In a robot finger, two joint drives meet tail to tail, and in the thumb a drive meets the fingertip's seat. Something must bridge the joint on both sides and make one stiff link of the two. Two pieces go on each link, 800 a year in all.

Take the joint line as x = 0. On each side of it is a flat step, 4.7 mm long and 19.6 wide, that lies 3.5 mm below the surface next to it. Only the fingertip's seat differs: beyond its step the rubber tip begins, 24 mm round, which stands just 1.75 mm above the step at its middle and falls away to both sides. M2 threads lie under the steps at x = ±2.35, y = ±7.4. You may rise 5 mm above the steps, but fingers slide past objects, so edges that catch are unwelcome. The link passes 0.7 N m about the axis square to the steps, and a side load on the fingertip pulls or pushes each piece with about 30 N.

I fill the two steps with one flat plate, 9.3 × 19.6 × 3.5 mm, so its outside is flush with the drives and no edge catches between them. It is milled from 6061-T6.

In the thumb, the end toward the fingertip does catch: it stands 1.75 mm above the rubber at the middle, and more at the corners. The screw heads lie too near this end for the plate to slope down to the rubber. So I ask the fingertip's designer to mould the tip's foot out to 27.5 mm across the two plates, over their whole 19.6 mm width, and to slope it from there into its round. Until the tip has this foot, the edge catches.

The gap between two drives is 9.4 mm, and a plate of just that length won't drop in if it is milled a little long. So mine is 9.3 mm long, −0.02/−0.07, which goes in even where both steps, of 4.7 ± 0.05 mm, are at their shortest. That still leaves about 0.3 mm of wall outside the screw heads.

Four M2 screws hold it, two on each side of the joint. Shared by two plates, 0.7 N m becomes a pair of forces over the 14.8 mm between two screws: 0.35 / 0.0148 = 24 N each. With the 15 N share of the side load, that is well within what a tightened M2 holds by friction, so the plain 2.2 mm clearance holes are enough and no dowels are needed.

The heads are sunk 2 mm, their full height, which leaves 1.5 mm of metal under them.

The part in CadQuery (millimetres):

```python
"""Joining plate. x = 0 is the joint line, and z = 0 the middle of the link: the steps lie at z = 10.25."""

import cadquery as cq

M2_D, M2_CLEAR, M2_RECESS = 2, 2.2, 4
THICK = 19.6
WIDE = 27.5
STEP = 10.25
PAD = WIDE / 2
FOOT = 4.7
GAP = 0.05  # at each end, so that the plate drops in between two drives
SCREW_Y, SCREW_IN = 7.4, FOOT / 2

JOINING_SCREWS = [(x * SCREW_IN, y * SCREW_Y) for x in (1, -1) for y in (1, -1)]

plate = (
    cq.Workplane("XY", origin=(0, 0, STEP))
    .box(2 * (FOOT - GAP), THICK, PAD - STEP, centered=(True, True, False))
    .faces(">Z")
    .workplane(origin=(0, 0, PAD))
    .pushPoints(JOINING_SCREWS)
    .cboreHole(M2_CLEAR, M2_RECESS, M2_D)
)

result = plate
```
